Something must keep a shell's hinge pin from turning or creeping out of its fork. Design the piece that joins the pin's end to the fork.

Datum is the pin's axis and the outer face of the fork's boss. The pin is 80 mm, of alloy steel 42CrMo4, ends flush with that face, and has a spigot 40 mm in diameter standing 8 mm beyond it. The boss is 145 mm across, with one tapped M12 hole 57 mm from the axis.

The joint carries 105 kN. With friction of 0.15 on the pin, that makes a turning moment of about 630 N·m, in both directions. The joint is out in rain and salt, and the pin has to come out for service. Quantity: 120 a year.

At 57 mm from the axis, 630 N·m is 11 kN on the bolt. In 12 mm plate that bears at about 77 MPa, so plain S355 will do, laser-cut and painted.

A round disc of 145 mm matches the boss. It covers the joint between pin and boss against rain, and has no corner to catch.

The middle hole is 40.4 mm, an easy fit on the spigot. The spigot fills only 8 of the 12 mm, and the remaining 4 mm takes the weld from outside, so the weld doesn't stand proud. Spread round the spigot at that depth, the moment stresses the weld to about 63 MPa. The pin's 42CrMo4 would harden and crack beside a weld laid cold, so its end is preheated to about 250 °C, welded with low-hydrogen filler and left to cool slowly, wrapped, before the pin is fitted.

The bolt hole is 13.5 mm, so the bolt still goes in if the disc is welded slightly off centre. With the one bolt out, disc and pin come away together.

CAD program (CadQuery, mm):

```python
"""Hinge pin flag."""

import math
import cadquery as cq


def sin(degrees):
    return math.sin(math.radians(degrees))


def cos(degrees):
    return math.cos(math.radians(degrees))


def way(degrees):
    """The unit vector at that angle in a sketch."""
    return cq.Vector(cos(degrees), sin(degrees))


ARM_PIVOT = dict(pin=80, seat=95, flange=115, hub=135, hub_length=250, bush_length=70, boss=145, bolt_r=57)
FLAG_T = 12
FLAG_BOLT_HOLE = 13.5
FLAG_BOLT_ANGLE = -25
SPIGOT_D = 40
WELD_GAP = 0.2  # round a part that is set through a plate, and at the root of a seam


def flag_bolt_at(pivot):
    return way(FLAG_BOLT_ANGLE) * pivot["bolt_r"]


pivot = ARM_PIVOT

flag = (
    cq.Workplane("XY")
    .circle(pivot["boss"] / 2)
    .circle(SPIGOT_D / 2 + WELD_GAP)
    .pushPoints([flag_bolt_at(pivot)])
    .circle(FLAG_BOLT_HOLE / 2)
    .extrude(FLAG_T)
)

result = flag
```
